Inside the sealed thruster of an underwater robot, a gear motor must be held true to the propeller shaft and lose its heat, about 11 W, to the water-cooled nose cap. Measured from the motor's face, the cap's rear face lies 29 mm ahead. It carries a pilot 34.94 mm in diameter and 1.5 mm high, and four M3 threads on a 43 mm circle. The motor has a 22 mm boss, 2.5 mm high, and four M3 threads on a 28 mm circle. Between them turns a 19 mm coupling, whose two set screws, 7.5 and 24.5 mm from the motor's face, are tightened from one side. The tube round it all has a 52 mm bore, and peak torque is 0.5 N m. Four are made a year.

The job is alignment and heat, so I make a thick aluminium cup, turned from bar. Its two pilot bores, 35 mm for the cap and 22.1 mm for the motor's boss, are cut in one chucking, which keeps the shafts in line.

The outside is 50 mm, 1 mm clear of the tube all round. That leaves a 7.5 mm wall, wide enough for four 3.4 mm holes running its whole length to the cap's threads. It is also a good heat path: 11 W through about 920 mm² and 25 mm of aluminium costs under 2 K.

The floor is 4 mm thick, more than the boss's height, and takes the four motor screws. Their heads fit inside the 35 mm bore.

A 6 mm slot runs from the open end down one side, and its round end is centred on the lower set screw. A key reaches both screws through it, and it lies between the long holes.

CAD program (CadQuery, mm):

```python
"""Motor mount."""

import math
import cadquery as cq

CLEAR = {2.5: 2.9, 3: 3.4, 4: 4.5, 5: 5.5}
EDGE = 0.5  # chamfer on turned edges
PILOT_D = 35
MOUNT_D, MOUNT_L, MOUNT_PLATE, MOUNT_PCD, KEY_SLOT_W, KEY_SLOT_L = 50, 29, 4, 43, 6, 24.5
MOTOR_BOSS = 22
MOTOR_PCD = 28


def circle_of(pcd, count, start=45):
    return [(pcd / 2 * math.cos(a), pcd / 2 * math.sin(a)) for a in (math.radians(start + 360 * k / count) for k in range(count))]


def turned(profile):
    """A solid of revolution about z from (radius, z) points."""
    return cq.Workplane("XZ").polyline(profile).close().revolve(360, (0, 0, 0), (0, 1, 0))


MOUNT_SCREWS = circle_of(MOUNT_PCD, 4)
MOTOR_SCREWS = circle_of(MOTOR_PCD, 4)
MOUNT_INSIDE = [(PILOT_D / 2 + EDGE, MOUNT_L), (PILOT_D / 2, MOUNT_L - EDGE), (PILOT_D / 2, MOUNT_PLATE), (MOTOR_BOSS / 2 + 0.05, MOUNT_PLATE), (MOTOR_BOSS / 2 + 0.05, 0)]

mount = turned([(MOUNT_D / 2 - EDGE, 0), (MOUNT_D / 2, EDGE), (MOUNT_D / 2, MOUNT_L - EDGE), (MOUNT_D / 2 - EDGE, MOUNT_L), *MOUNT_INSIDE])
mount = mount.cut(cq.Workplane("XY").pushPoints(MOUNT_SCREWS).circle(CLEAR[3] / 2).extrude(MOUNT_L))
mount = mount.cut(cq.Workplane("XY").pushPoints(MOTOR_SCREWS).circle(CLEAR[3] / 2).extrude(MOUNT_PLATE))

# lets a key reach the coupling's set screws
key_slot = cq.Workplane("YZ").center(0, MOUNT_L).slot2D(2 * KEY_SLOT_L, KEY_SLOT_W, 90).extrude(MOUNT_D)

result = mount.cut(key_slot)
```
